After a trip, the user presses this button to push the relay's switch driver back. Pressed and given a quarter turn with a screwdriver, it must stay down, which selects automatic reset.

Heights are from the underside of the face cover, on the button's axis.
- Cover: top at +3.5; hole 6.4 mm, opened to 7.5 mm from 0 to +2.3. Two crossed pairs of notches, 1.8 mm wide and 10 mm over their ends, are cut from below: one pair 2.3 deep, the other 0.3.
- Driver arm: -2.9 to -1.7. After a trip its edge stands 2.2 mm from the axis; it must be moved out to 3.6 mm, and held there in automatic.
- Spring: 2.4 mm outside, on a 2.5 mm post that ends at -3.3. It needs 5.8 mm of length at rest and pushes with 1 to 4 N.
- A fixed stop at -8.5 must end a stroke of 2.5 mm.

200,000 a year.

Pressing has to become a sideways push, so the 4.3 mm stem widens in a cone from -1.7 to +0.1, up to 7.2 mm across. Pressed 2.5 mm, it moves the arm from 2.2 to 3.6 mm. Above the cone the 7.2 mm collar is straight. With the button held 2 mm down, the arm therefore still rests on the full diameter.

The collar is wider than the cover's 6.4 mm hole and keeps the button in. Two lugs, 1.5 mm wide and 9.4 mm over their tips, sit in the deep notches for hand reset. Turned by 90°, they catch in the shallow ones.

The head is 6.1 mm across, stands 1.5 mm above the cover and has a cross slot 1.3 mm deep. A 2.75 mm bore from below takes post and spring and ends at +2.5. The stem ends at -6, which leaves the 2.5 mm stroke.

PA6 V0 slides well in the cover. The mould parts under the lugs, and a core pin forms the bore.

CAD program (build123d, mm):

```python
"""Reset button."""

from build123d import *

DRAFT = 0.55
WALL = 1.2
SIDES = (-1, 1)
RIM_Z = 61.5
DRIVER_Z = 58.6
STOP_X = -17.6
RESET_X = -6
BUTTON_D = 6.1
STOP_TOP = 69
RESET_TOP = 66.5
STEM_D = 4.3
STEM_Z = 55.5
POST_D = 2.5
CONE_D, CONE_Z = 7.2, 0.1  # the cone moves the edge of the driver's arm from 2.2 to 3.6 from the axis
LUG_R, LUG_Z, BAYONET = 4.7, 1.4, ((1.8, 10, 2.3), (10, 1.8, 0.3))  # lugs of the reset button and their notches
BORE_TOPS = ((STOP_X, STOP_TOP - 1.5), (RESET_X, RESET_TOP - 2.5))


def about(middle, size):
    return middle - size / 2, middle + size / 2


def tapered(outline, x, y, z, draft, mode):
    """Extrudes the outline about (x, y) from z[0] to z[1], narrowing by the draft."""
    with BuildPart() as feature:
        extrude(outline.sketch, abs(z[1] - z[0]), taper=draft)
    add(Location((x, y, z[0]), (0 if z[1] > z[0] else 180, 0, 0)) * feature.part, mode=mode)


def pad(x, y, z, draft=DRAFT, mode=Mode.ADD):
    """A block over the spans x, y and z."""
    with BuildSketch() as outline:
        Rectangle(abs(x[1] - x[0]), abs(y[1] - y[0]))
    tapered(outline, sum(x) / 2, sum(y) / 2, z, draft, mode)


def boss(x, y, d, z, draft=DRAFT, mode=Mode.ADD):
    with BuildSketch() as outline:
        Circle(d / 2)
    tapered(outline, x, y, z, draft, mode)


def bore(x, y, d, z, draft=DRAFT):
    boss(x, y, d, z, draft, Mode.SUBTRACT)


def button(top, bore_top, waist):
    """Head, waist and hollow stem; z = 0 at the underside of the face cover."""
    with BuildPart() as body:
        with BuildSketch(Plane.XZ) as half:
            Polygon((0, STEM_Z - RIM_Z), (STEM_D / 2 - 0.05, STEM_Z - RIM_Z), (STEM_D / 2, DRIVER_Z + WALL - RIM_Z), *waist,
                    (BUTTON_D / 2 - 0.08, top - RIM_Z), (0, top - RIM_Z), align=None)
            fillet(half.vertices().group_by(Axis.Y)[-1].sort_by(Axis.X)[-1], 0.6)
        revolve()
        bore(0, 0, POST_D + 0.25, (STEM_Z - RIM_Z, bore_top - RIM_Z))
    return body.part


with BuildPart() as reset:
    add(button(RESET_TOP, BORE_TOPS[1][1], [(CONE_D / 2, CONE_Z), (CONE_D / 2, BAYONET[0][2]), (BUTTON_D / 2, BAYONET[0][2])]))
    for side in SIDES:  # bayonet lugs
        pad(about(0, 1.5), (side * 2.5, side * LUG_R), (LUG_Z, BAYONET[0][2]), 0)
    with BuildSketch(Plane.XY.offset(RESET_TOP - RIM_Z)):  # cross slot
        Rectangle(1.1, BUTTON_D)
        Rectangle(BUTTON_D - 1.6, 1.1)
    extrude(amount=-1.3, mode=Mode.SUBTRACT)

result = reset.part
```
